- Tells a light barrier that a lift carriage is at the top of its stroke.
- Datum: carriage's top face, midway between its two M3 threads, which are at x = ±5 mm. y points back, z up. The carriage ends at y = 9.
- Light barrier, with the carriage at the top: fork open toward +x, its mouth at x = −18, its slot's bottom at x = −26.5. The gap runs from y = 17 to 22; the beam is at z = −8.
- A belt idler stands beside it: flanges 20.4 mm across, centred on x = 0, z = −6.5, from y = 12.5 to 24.5. Its stud and clip, up to 11 mm across, stand out ahead of the flanges to y = 10.2.
- Two rubber buffers, 20 mm across, meet the carriage's top at the end of the stroke, centred on x = ±22, y = −4.5.
- Must pass all of these without touching, every stroke.
- No load; laboratory vapour; 500 a year.

The vane has to get round the idler and then into a fork that opens toward it. I cut the flag from 1 mm stainless 304, which needs no coating that could flake into the sensor, and bend it once.

A flat foot takes the two screws. From it a strip 5.4 mm wide runs back at x = −11.6 to −17. That leaves 1.4 mm to the idler's flange on one side and 1 mm to the fork on the other.

At y = 19.5, the middle of the gap, the strip turns down by 14 mm. Its end reaches sideways to x = −24, so 6 mm of it lies in the fork, with 2 mm free on each face and 2.5 mm to the slot's bottom. This tip covers z = −5 to −14, and with it the beam.

The part in FreeCAD (millimetres):

```python
"""Lift flag. Lies on the carriage; its vane hangs down into the light barrier.
x and z count from the brief's datum, but y from 46 mm ahead of it: the screws are at y = 46."""

import math
import FreeCAD as App
import Part
from FreeCAD import Vector

UP = Vector(0, 0, 1)
RIGHT = Vector(1, 0, 0)
CLEAR = {3: 3.4, 4: 4.5, 5: 5.5, 6: 6.6}  # ISO 273 medium

FLAG_T = 1
WEB_Y = 72
LIFT_FLAG_SCREWS = [(-5, 46), (5, 46)]


def rod(d, z0, z1, x, y):
    return Part.makeCylinder(d / 2, z1 - z0, Vector(x, y, z0), UP)


def block(x0, x1, y0, y1, z0, z1):
    return Part.makeBox(x1 - x0, y1 - y0, z1 - z0, Vector(x0, y0, z0))


def outline(points):
    corners = [Vector(x, y, 0) for x, y in points]
    return Part.Face(Part.makePolygon(corners + corners[:1]))


def folded(start, outer, bottom, thickness, radius, x):
    """The section of a sheet bent down from z = thickness; radius is the inner one."""
    inner = outer - thickness
    bend_y, bend_z = inner - radius, -radius
    far = radius + thickness
    diagonal = math.sqrt(0.5)

    def at(y, z):
        return Vector(x, y, z)

    def middle(r):
        return at(bend_y + r * diagonal, bend_z + r * diagonal)

    edges = [
        Part.LineSegment(at(start, 0), at(start, thickness)),
        Part.LineSegment(at(start, thickness), at(bend_y, thickness)),
        Part.Arc(at(bend_y, thickness), middle(far), at(outer, bend_z)),
        Part.LineSegment(at(outer, bend_z), at(outer, bottom)),
        Part.LineSegment(at(outer, bottom), at(inner, bottom)),
        Part.LineSegment(at(inner, bottom), at(inner, bend_z)),
        Part.Arc(at(inner, bend_z), middle(radius), at(bend_y, 0)),
        Part.LineSegment(at(bend_y, 0), at(start, 0)),
    ]
    return Part.Face(Part.Wire([edge.toShape() for edge in edges]))


vane, (tip, left, right) = WEB_Y - 6.5, (-24, -17, -11.6)
strip = folded(55, vane + FLAG_T / 2, -14, FLAG_T, FLAG_T, left).extrude(RIGHT * (right - left))
plate = outline([(-10, 41), (10, 41), (10, 51), (right, 58), (left, 58), (left, 53), (-10, 48)]).extrude(UP * FLAG_T)
flag = strip.multiFuse([plate, block(tip, left, vane - FLAG_T / 2, vane + FLAG_T / 2, -14, -5)])
for x, y in LIFT_FLAG_SCREWS:
    flag = flag.cut(rod(CLEAR[3], 0, FLAG_T, x, y))

result = flag.removeSplitter()
Part.show(result)
```
